The user sets the flow at one port of a vacuum manifold by turning this part in a clear, rigid housing. Dimensions start where its level axis crosses the upright flow passage.

- Seat: 6.5 mm diameter at the datum, widening 0.02 mm per mm forward. It may be sealed for 2 mm each way; farther forward the bore is 0.3 mm wider. The passage is 2 mm above and 1.7 mm below.
- Rear: a lip of 5.8 mm bore ends 5.7 mm behind; the space beyond is free.
- Front: the barrel's face is at 4 mm. On it two stops, 6.9 to 9.5 mm in diameter, reach 6.5 mm. Seen from the front, they fill 0° to 60° and 180° to 240°, anticlockwise from level.
- Fittings round the flow axis reach 5.5 mm forward; swing radius is up to 15 mm.
- Turn 90° anticlockwise to open, hold any setting, and show it at arm's length.
- Turn with 100 N mm or less when greased; survive 200 N mm at the stops.
- Go in from the front and stay in.
- Seal 53 kPa against buffers and ethanol.
- 30,000 a year.

One fit has to seal, hold the setting and still turn easily. The housing is rigid, so the plug must give: I mould it in polypropylene, hollow, with a 0.7 mm wall, and 0.04 mm larger than the seat. That presses with about 2.1 MPa, or 175 N over the 4 mm band. The bridge for the cross bore props the wall: squeezed by 0.6% at a modulus of 1300 MPa, its section of 8.5 mm² pushes with about 67 N at each end, which makes 309 N in all. At a greased friction of 0.1 the torque is about 100 N mm, to be tested. That leaves no margin to the limit, so the plug must be made 0.03 mm larger than the seat, not 0.04 mm as drawn, which gives about 75 N mm.

A bridge 3.4 mm wide carries the 2 mm cross bore through the hollow. Behind the band, a crossed slit leaves four fingers with a 6.4 mm bead. They bend in by 0.3 mm each to pass the 5.8 mm lip, then hold the rotor with 0.2 mm to spare.

Two lugs of 30° run between the 60° stops, which leaves 90°. The wings span 27 mm and lie along the bore, so they point the way the liquid can go. They start 6.7 mm forward, clear of the fittings. A short nib crosses them.

CAD program (CadQuery, mm):

```python
"""Rotor. Hollow plug with two wings, which lie across the passage when it is shut and along it when it is open.

Drawn shut, with Z forward along the level axis and Y up the passage.
"""

import math

import cadquery as cq

BORE = 2
ROOT_R = 0.5
BARREL_D = 9.5
BARREL_FRONT = 4
BARREL_REAR = -5.7
PLAY = 0.3  # where moulded pieces run in each other
SEAT_D = 6.5
SEAT_TAPER = 0.02
BAND = 2
LIP_D = 5.8
LIP_RAMP = 0.5
TRAVEL, STOP_H, STOP_ARC = 90, 2.5, 60  # quarter-turn stops
TIGHT = 0.04  # the plug's oversize, which seals it and holds its setting; plug and seat are matched to 0.02 and tested for torque
BRIDGE_END, BRIDGE_W = -1.8, 3.4  # the bridge that carries the bore across the hollow plug
BEAD_D, TAIL_L, TAIL_CORE_D, SLIT_W, END_PLAY = 6.4, 1.3, 4.2, 1, 0.2  # four barbed fingers
BEAD_Z = BARREL_REAR - END_PLAY
TAIL_Z = BEAD_Z - TAIL_L
HANDLE_BACK, HANDLE_FRONT = BARREL_FRONT + STOP_H + END_PLAY, 11
WING_SPAN, WING_T, WING_BLEND, NIB_SPAN, NIB_T, CORE_D = 27, 3.2, 5, 11.5, 1.6, 5.4


def turned(*profile):
    """A solid about Z, through points (diameter, z)."""
    points = [(d / 2, z) for d, z in profile]
    return cq.Workplane("XZ").polyline(points).close().revolve(360, (0, 0, 0), (0, 1, 0))


def seat(neck_d, rear, band_end, oversize):
    """The slender cone on which rotor and barrel seal; behind band_end it narrows to neck_d, as far as rear."""
    cone = [(SEAT_D + oversize + SEAT_TAPER * z, z) for z in (band_end, HANDLE_BACK)]
    return turned((0, rear), (neck_d, rear), (neck_d, band_end - LIP_RAMP), *cone, (0, HANDLE_BACK))


def sectors(bore, outside, z, height, start, arc):
    """Two opposite sectors of a ring about Z."""
    sector = (
        cq.Workplane("XZ")
        .moveTo(bore / 2, z)
        .rect((outside - bore) / 2, height, centered=False)
        .revolve(arc, (0, 0, 0), (0, 1, 0))
        .rotate((0, 0, 0), (0, 0, 1), start)
    )
    return sector.union(sector.rotate((0, 0, 0), (0, 0, 1), 180))


def rounded_trapezoid(width, bottom, top, radius):
    """A slightly tapered profile with its two upper corners rounded."""
    return (
        cq.Sketch()
        .push([(0, (bottom + top) / 2)])
        .trapezoid(width, top - bottom, 89)
        .reset()
        .vertices(">Y")
        .fillet(radius)
    )


def tail_slits():
    """The cross that parts the rotor's tail into fingers."""
    root = -BAND - LIP_RAMP
    slit = rounded_trapezoid(SLIT_W + 0.1, TAIL_Z, root, 0.4 * SLIT_W)
    across = cq.Workplane("XZ").placeSketch(slit).extrude(BARREL_D / 2, both=True)
    along = cq.Workplane("YZ").placeSketch(slit).extrude(BARREL_D / 2, both=True)
    return across.union(along)


def wings():
    """The handle's disc and wings, blended into each other."""
    r, w = BARREL_D / 2, WING_T / 2
    end = WING_SPAN / 2 - w
    # centre of a blend, and where it meets the disc
    by = w + WING_BLEND
    bx = math.sqrt((r + WING_BLEND) ** 2 - by**2)
    tx, ty = bx * r / (r + WING_BLEND), by * r / (r + WING_BLEND)
    return (
        cq.Workplane("XY", origin=(0, 0, HANDLE_BACK))
        .moveTo(bx, -w)
        .lineTo(end, -w)
        .threePointArc((WING_SPAN / 2, 0), (end, w))
        .lineTo(bx, w)
        .tangentArcPoint((tx, ty), relative=False)
        .threePointArc((0, r), (-tx, ty))
        .tangentArcPoint((-bx, w), relative=False)
        .lineTo(-end, w)
        .threePointArc((-WING_SPAN / 2, 0), (-end, -w))
        .lineTo(-bx, -w)
        .tangentArcPoint((-tx, -ty), relative=False)
        .threePointArc((0, -r), (tx, -ty))
        .tangentArcPoint((bx, -w), relative=False)
        .close()
        .extrude(HANDLE_FRONT - HANDLE_BACK, taper=1)
    )


plug, slits = seat(LIP_D - PLAY, BEAD_Z, -BAND, TIGHT), tail_slits()
bead = turned((0, BEAD_Z), (BEAD_D, BEAD_Z), (BEAD_D, BEAD_Z - 0.3), (LIP_D - PLAY, TAIL_Z), (0, TAIL_Z))
core = turned((0, TAIL_Z), (TAIL_CORE_D, TAIL_Z), (TAIL_CORE_D - 0.1, BRIDGE_END), (CORE_D - 0.3, BRIDGE_END), (CORE_D, HANDLE_FRONT), (0, HANDLE_FRONT))
stops = sectors(SEAT_D, BARREL_D, HANDLE_BACK - STOP_H, STOP_H, STOP_ARC, 180 - TRAVEL - STOP_ARC)
bridge = (
    cq.Workplane("YZ")
    .placeSketch(rounded_trapezoid(BRIDGE_W + 0.1, BRIDGE_END, BRIDGE_W / 2, BORE / 2))
    .extrude(CORE_D, both=True)
)
hollow = core.cut(bridge)

nib = (
    cq.Workplane("XY", origin=(0, 0, HANDLE_BACK))
    .slot2D(NIB_SPAN, NIB_T, 90)
    .extrude(HANDLE_FRONT - HANDLE_BACK, taper=1)
)
handle = wings().union(nib).faces(">Z").edges().fillet(ROOT_R)
bore = cq.Workplane("YZ").circle(BORE / 2).extrude(BARREL_D / 2, both=True)

result = handle.union(plug).union(bead).union(stops).cut(hollow).cut(slits).cut(bore)
```
